There is a service opening in the side of a robot's turning forearm, through which fitters reach the cables. It is 88 x 48 mm with round ends, and lies in the middle of a flat pad of 148 x 78 mm, also round-ended. On the long centre line are two M6 threads, 56 mm to either side of the middle and 12 deep.

Design the lid. A 1 mm rubber gasket, squeezed to 0.8, goes under it and will be cut to match. It keeps out dust and oil mist, with no pressure inside. The forearm turns ±300° close to a hanging hose, so leave no corners that could catch it. Quantity is 600 a year.

A hose may brush past, so the lid is flat, thin and without corners: a round-ended plate of 138 x 68 mm that stays 5 mm inside the pad all round.

It covers the opening by 10 mm along the sides and 25 at the ends, where the two 6.6 mm holes need the room. The gasket is pressed least halfway between the two screws, and that sets the lid's thickness.

The lid is 3 mm of S235, on a gasket of soft sponge. To squeeze solid rubber by a fifth takes at least 0.8 MPa, or 16 N per mm of length on the two 10 mm sides together, which would bow a 2 mm lid by over 3 mm across the 112 mm between the screws, and a 3 mm one still by 1 mm. The squeeze is only 0.2 mm, so the middle would lie slack and oil mist could creep in. The gasket's designer is therefore asked to cut it from soft closed-cell sponge of nitrile rubber, which withstands oil and asks for no more than 0.05 MPa, or 1 N per mm: the bow is then under 0.07 mm, and two screws are enough. A 2 mm lid would bow by 0.2 mm even on sponge, which is all the squeeze there is. A steel washer 12 mm across and 0.8 thick round each screw, let into a 12 mm hole in the gasket, stops the squeeze at 0.8. An M6 x 12 screw has 8 mm of thread. Laser cutting makes the outline and holes in one go; the plate is then painted.

The model, in build123d:

```python
"""Tube cover."""

import math
from collections import namedtuple
from build123d import *

def polar(radius, angle, centre=(0, 0)):
    return (centre[0] + radius * math.cos(math.radians(angle)), centre[1] + radius * math.sin(math.radians(angle)))


CENTRE = [(0, 0)]
STOCK = 3  # machining allowance on castings
PITCH = {3: 0.5, 4: 0.7, 5: 0.8, 6: 1, 8: 1.25, 10: 1.5, 12: 1.75, 16: 2, 20: 1.5, 24: 3, 42: 2}
CLEAR = {3: 3.4, 4: 4.5, 5: 5.5, 6: 6.6, 8: 9, 10: 11, 12: 13.5, 16: 17.5, 24: 30}
TUBE_COVER_SCREWS = [(-56, 0), (56, 0)]
WAYS = {"+x": (1, 0, 0), "-x": (-1, 0, 0), "+y": (0, 1, 0), "-y": (0, -1, 0), "+z": (0, 0, 1), "-z": (0, 0, -1)}
CUT = Mode.SUBTRACT
Seat = namedtuple("Seat", "way level points d height cored spigot lead", defaults=(STOCK, 0, 0, 0))
Flat = namedtuple("Flat", "way level box height corner", defaults=(STOCK, 0))
Keyseat = namedtuple("Keyseat", "way level points key")
Groove = namedtuple("Groove", "way level lines width height")


def point(way, level, uv):
    u, v = uv
    return {"x": (level, u, v), "y": (u, level, v), "z": (u, v, level)}[way[-1]]


def spot(way, level, uv=(0, 0), turn=0):
    """A place on a face that looks along way; uv are the other two coordinates, in the order x, y, z."""
    return Plane(point(way, level, uv), (0, 1, 0) if way[-1] == "x" else (1, 0, 0), WAYS[way]).location * Rot(0, 0, turn)


def belt(circles):
    """The outline that wraps circles (u, v, radius) anticlockwise; a negative radius is a hollow."""
    normals = []
    for (u0, v0, r0), (u1, v1, r1) in zip(circles, circles[1:] + circles[:1]):
        normals.append(math.degrees(math.atan2(v1 - v0, u1 - u0) - math.acos((r0 - r1) / math.hypot(u1 - u0, v1 - v0))))
    with BuildSketch() as sketch:
        with BuildLine():
            for k, (u, v, r) in enumerate(circles):
                before, after, (*following, next_r) = normals[k - 1], normals[k], circles[(k + 1) % len(circles)]
                if r:
                    turn = (after - before) % 360 - 360 * (r < 0)
                    ThreePointArc(*(polar(r, before + turn * share, (u, v)) for share in (0, 0.5, 1)))
                Line(polar(r, after, (u, v)), polar(next_r, after, following))
        make_face()
    return sketch.sketch


def outline(corners):
    """A polygon of corners (u, v) or (u, v, radius)."""
    if sum(a[0] * b[1] - a[1] * b[0] for a, b in zip(corners, corners[1:] + corners[:1])) < 0:
        corners = corners[::-1]
    circles = []
    for before, (u, v, *radius), after in zip(corners[-1:] + corners, corners, corners[1:] + corners[:1]):
        centre, r = Vector(u, v), sum(radius)
        back, on = (Vector(before[:2]) - centre).normalized(), (Vector(after[:2]) - centre).normalized()
        if r:
            centre += (back + on) * (r / abs(on.cross(back).Z))
        circles.append((centre.X, centre.Y, math.copysign(r, on.cross(back).Z)))
    return belt(circles)


def oblong(box, radius=0):
    u0, v0, u1, v1 = box
    return outline([(u0, v0, radius), (u1, v0, radius), (u1, v1, radius), (u0, v1, radius)])


def discs(d, points=CENTRE):
    with BuildSketch() as sketch:
        with Locations(*points):
            Circle(d / 2)
    return sketch.sketch


def slab(axis, lo, hi, sketch, edges=(0, 0)):
    """A sketch extruded from lo to hi along an axis, with the edges of its two ends rounded."""
    plane = {"x": Plane.YZ.offset(lo), "y": Plane.XZ.offset(-lo), "z": Plane.XY.offset(lo)}[axis]
    with BuildPart() as body:
        extrude(plane * sketch, hi - lo, dir=WAYS["+" + axis])
        for end, radius in zip((0, -1), edges):
            if radius:
                fillet([e for face in body.faces().group_by(Axis((0, 0, 0), WAYS["+" + axis]))[end] for e in face.edges()], radius)
    return body.part


def turned(profile, at=Location()):
    """A profile of (radius, z) revolved about z."""
    with BuildPart() as body:
        revolve(Plane.XZ * outline(profile), Axis.Z)
    return at * body.part


def key_shape(key, height):
    with BuildPart() as body:
        with BuildSketch():
            SlotOverall(key.length, key.width, rotation=90)
        extrude(amount=height)
    return body.part


def cutters(feature):
    """What one machined feature takes away."""
    if isinstance(feature, (Flat, Groove)):
        ends = sorted((feature.level, feature.level + (feature.height + 1) * sum(WAYS[feature.way])))
        shapes = [oblong(feature.box, feature.corner)] if isinstance(feature, Flat) else [belt([(*end, feature.width / 2) for end in line]) for line in feature.lines]
        return [slab(feature.way[1], *ends, shape) for shape in shapes]
    if isinstance(feature, Keyseat):
        tool = key_shape(feature.key, feature.key.height)
    elif isinstance(feature, Seat):
        r, core, top, lead = feature.d / 2, feature.spigot / 2, feature.height, feature.lead
        wall = [(r, top - lead), (r + lead, top), (r + lead, top + 1)] if lead and not core else [(r, top + 1)]
        stub = [(core - lead, top + 1), (core - lead, top), (core, top - lead)] if lead and core else [(core, top + 1)]
        tool = turned([(core, 0), (r, 0), *wall, *stub])
    else:
        r = feature.d / 2
        core = r - PITCH[feature.d] / 2 if feature.thread else r
        mouth = [(feature.sink / 2, 0), (r, r - feature.sink / 2)] if feature.sink else [(r, 0)]
        thread = [(r, -feature.thread), (core, -feature.thread)] if feature.thread else []
        tool = turned([(0, 0), *mouth, *thread, (core, -feature.depth), (0, -feature.depth - 0.6 * core * (not feature.flat))])
        return [feature.frame * spot(feature.way, feature.level, uv) * tool for uv in feature.points]
    return [spot(feature.way, feature.level, uv) * tool for uv in feature.points]


def machine(features):
    """Cuts the features from the part that is being built."""
    add([tool for feature in features for tool in cutters(feature)], mode=CUT)


Sheet = namedtuple("Sheet", "t outline holes windows flanges", defaults=((), (), ()))


def pierced(shape, holes, windows=()):
    with BuildSketch() as sketch:
        add(shape)
        for cutout in [*(discs(d, points) for d, points in holes), *windows]:
            add(cutout, mode=CUT)
    return sketch.sketch


def bend_radius(sheet):
    return 1.5 * sheet.t


def folded(sheet):
    t, r = sheet.t, bend_radius(sheet)
    with BuildPart() as body:
        extrude(pierced(sheet.outline, sheet.holes, sheet.windows), t, dir=(0, 0, 1))
        for flange in sheet.flanges:
            start, edge, up = Vector(flange.start), Vector(flange.end) - Vector(flange.start), Vector(0, 0, flange.fold)
            along = edge.normalized()
            out, hinge = along.cross(Vector(0, 0, 1)), start + Vector(0, 0, t / 2) + up * (r + t / 2)
            revolve(Plane(start, along, out) * oblong((0, 0, edge.length, t)), Axis(hinge, along * -flange.fold), 90)
            extrude(Plane(hinge + out * r, along, along.cross(up)) * pierced(flange.outline, flange.holes), t, dir=out)
    return body.part


TUBE_COVER_SHEET = Sheet(3, belt([(-35, 0, 34), (35, 0, 34)]), [(CLEAR[6], TUBE_COVER_SCREWS)])  # stiff enough to press a sponge gasket midway between the screws
sheet = TUBE_COVER_SHEET
cuts = ()

with BuildPart() as piece:
    add(folded(sheet))
    if cuts:
        machine(cuts)

result = piece.part
```
